- Covers the rear edge of a live 24 V slip ring on a clutch, and closes the seat behind it.
- Heights from the clutch's rear face: the collar's place is 0 to 5 mm, and the slip ring begins at 5 mm.
- It goes over an insulating sleeve of 91.8 mm diameter and is bonded there.
- At one point a live tag lies just outside the sleeve, at radius 45.95 mm.
- The slip ring is 96 mm across; its brush must not rub on the collar.
- Earthed machine parts may lie against the rear face.
- Splashed oil, 2,500 r/min.
- 1,500 a year.

A plain ring is enough here. I turn it from phenolic laminate tube and part it off at 5 mm, which fills the seat and keeps the slip ring's edge 5 mm from anything earthed at the rear face.

The 92 mm bore leaves 0.1 mm a side for adhesive on the sleeve, and passes over the tag at radius 45.95 mm. The outside is 95 mm, so it lies 0.5 mm below the brush track and still has a wall of 1.5 mm, thick enough to turn. The outer rear edge has a 0.8 mm chamfer, because a sharp laminate edge chips.

The part in CadQuery (millimetres):

```python
"""Insulating collar."""

import cadquery as cq

OUTSIDE_D = 95
SLIP_Z = 5
SLIP_BORE = 92
INSULATOR_EDGE = 0.8  # chamfers the collar's outer rear rim

collar = (
    cq.Workplane("XY")
    .circle(OUTSIDE_D / 2)
    .extrude(SLIP_Z)
    .faces("<Z")
    .chamfer(INSULATOR_EDGE)
    .cut(cq.Workplane("XY").circle(SLIP_BORE / 2).extrude(SLIP_Z))
)

result = collar
```
